In the wheel drive of a robot vacuum, this gear takes the motor's speed down 4:1 and passes it to the next wheel. It turns freely on a fixed 2 mm steel pin, between faces 3.1 and 10.8 mm from the motor's mounting face, which is the datum. The motor's acetal pinion (module 0.5, 12 teeth, shifted +0.3) is 15 mm away and spans 3.0 to 6.6 mm. The driven acetal wheel (module 0.5, 46 teeth, shifted −0.3) is 14.5 mm away on the other side and spans 7 to 10 mm; below it, on the same pin, is a sleeve 3.9 mm across. Running speed is 1,300 rpm, in grease. With the robot stalled, 0.039 N m passes through. Two go into each robot, so 60,000 are needed a year.

Both mating gears are acetal, so this one is nylon: unlike plastics wear less on each other. Wheel and pinion are moulded as one piece, so nothing between them can slip.

The wheel has 48 teeth of module 0.5 and is 3 mm wide. It is 24.7 mm across, and passes the next pin's sleeve with 0.2 mm to spare. The pinion has 12 teeth and is 4.3 mm long, so it covers the driven wheel's full width. Its positive shift thickens the tooth roots.

At stall the pinion's teeth carry 0.039 / 0.003 = 13 N. Over 3 mm of contact, with a form factor of about 0.32, that is 27 MPa, which nylon stands for short spells. The bore is 2.12 mm and leaves 1.5 mm of wall under the teeth. The gear is 7.3 mm long, with 0.2 mm free at each end.

The part in build123d (millimetres):

```python
"""First gear."""

import math
from functools import cache
from build123d import *

SHIFT, BACKLASH = 0.3, 0.09
FIRST_WHEEL = (0.5, 48)
FIRST_PINION = (0.5, 12)
GEAR_BORE = 2.12


def polar(r, angle, x=0, y=0):
    return x + r * math.cos(math.radians(angle)), y + r * math.sin(math.radians(angle))


def prism(face, z0, z1, draft=0):
    """The outline at z0, drawn to z1 and narrowing on the way by the draft."""
    way = 1 if z1 > z0 else -1
    solid = Solid.extrude(Pos(0, 0, z0) * face, (0, 0, z1 - z0))
    sides = [f for f in solid.faces() if f.bounding_box().size.Z > abs(z1 - z0) / 2]
    return solid.draft(sides, Plane((0, 0, z0), z_dir=(0, 0, way)), draft) if draft else solid


def post(x, y, d, z0, z1, draft=0):
    """A round post or hole, d across at z0."""
    base, height = Plane((x, y, z0), x_dir=(1, 0, 0), z_dir=(0, 0, z1 - z0)), abs(z1 - z0)
    return Solid.make_cone(d / 2, d / 2 - height * math.tan(math.radians(draft)), height, base) if draft else Solid.make_cylinder(d / 2, height, base)


def cut(*shapes):
    add(list(shapes), mode=Mode.SUBTRACT)


@cache
def teeth(gear, pinion):
    """A 20 degree involute outline. A pinion has a tooth on the x axis, a wheel a gap."""
    (m, count), shift, pressure = gear, SHIFT if pinion else -SHIFT, math.radians(20)
    pitch = m * count / 2
    base, tip, root = pitch * math.cos(pressure), pitch + m * (0.95 + shift), pitch - m * (1.25 - shift)
    involute = lambda a: math.tan(a) - a
    at_pitch = (m * (math.pi / 2 + 2 * shift * math.tan(pressure)) - BACKLASH * (0.4 if pinion else 1.6)) / (2 * pitch)
    half = lambda r: math.degrees(at_pitch + involute(pressure) - involute(math.acos(min(base / r, 1))))
    radii, edges = (root, (max(root, base) + tip) / 2, tip), []
    for k in range(count):
        a = (k + (0 if pinion else 0.5)) * 360 / count
        rise, fall = [polar(r, a - half(r)) for r in radii], [polar(r, a + half(r)) for r in radii[::-1]]
        edges += [Edge.make_three_point_arc(*rise), Edge.make_line(rise[2], fall[0]), Edge.make_three_point_arc(*fall), Edge.make_line(fall[2], polar(root, a + 360 / count - half(root)))]
    return Face(Wire(edges))


wheel = FIRST_WHEEL
pinion = FIRST_PINION
wheel_z = (3.3, 6.3)
pinion_z = (6.3, 10.6)
sleeve = None

with BuildPart() as gear:
    add([prism(teeth(wheel, False), *wheel_z), prism(teeth(pinion, True), *pinion_z), *([post(0, 0, 3.9, *sleeve)] if sleeve else [])])
    cut(post(0, 0, GEAR_BORE, 0, 20))

result = gear.part
```
